Four leads pass through the middle of a robot's forearm joint in this tube, which keeps them apart from the grease and from a hollow gear shaft of 54 mm bore spinning round it. The tube turns with the forearm: its foot sits in a milled Ø50 seat, 17 mm deep, with a Ø43 shoulder, and from that shoulder the hollow shaft reaches from 25 to 183 mm, while a 50 × 72 × 8 lip seal in the fixed housing lies at 186 to 194 mm. The joint swings ±300° at up to 95°/s, a plastic liner of 40 mm outside goes into the bore, and each of the 150 arms a year takes one.

The seal sets the outside at 50 mm and the liner sets the bore at 40, which leaves a 5 mm wall. It is turned from 42CrMo4 tube, 210 mm long.

Each end has its own job. The foot is ground to Ø50.09 and pressed into its seat; 0.09 mm suits a bore that is milled and not ground, and makes the joint tight without a screw or weld. At the other end a band 29 mm long is ground to Ø50, where the seal's lip runs with room to spare on both sides. That band is induction-hardened, because grit under the lip would groove soft steel.

A plain 1 mm chamfer at 45° could cut or fold that lip as the tube is pushed in: it would come down only to Ø48, and a seal for a Ø50 shaft needs about Ø46.5. So the outside of this end is a smooth taper to Ø46.5, at 20° to the axis and 4.8 mm long, which still leaves 11 mm of full Ø50 beyond the seal.

Between the two the tube is relieved to Ø49. Nothing touches it there, so it isn't ground, and it clears the spinning shaft by 2.5 mm. Even at the thicker ends the gap is nearly 2 mm.

The surface stays bright, since grease covers most of it.

CAD program (CadQuery, mm):

```python
"""J4 cable tube."""

import cadquery as cq

TUBE_PRESS = 0.09
LEAD = 1  # lead-in chamfers
SEAL_TAPER = (1.75, 4.8)  # depth and length, 20 degrees to the axis: it opens the seal's lip as the tube is pushed in

J4_SEAL = (50, 72, 8)
J4_TUBE_FOOT, J4_TUBE_TOP = -348, -138


def cable_tube(d, length):
    """Pressed in at its foot; the rest passes through the reducer to the lip seal."""
    r = d / 2
    bore = r - 5
    foot = r + TUBE_PRESS / 2
    profile = [
        (bore + LEAD, 0),
        (foot - LEAD, 0),
        (foot, LEAD),
        (foot, 26),
        (r - 0.5, 28),
        (r - 0.5, length - 36),
        (r, length - 34),
        (r, length - SEAL_TAPER[1]),
        (r - SEAL_TAPER[0], length),
        (bore + LEAD, length),
        (bore, length - LEAD),
        (bore, LEAD),
    ]
    return cq.Workplane("XZ").polyline(profile).close().revolve(360, (0, 0, 0), (0, 1, 0))


result = cable_tube(J4_SEAL[0], J4_TUBE_TOP - J4_TUBE_FOOT)
```
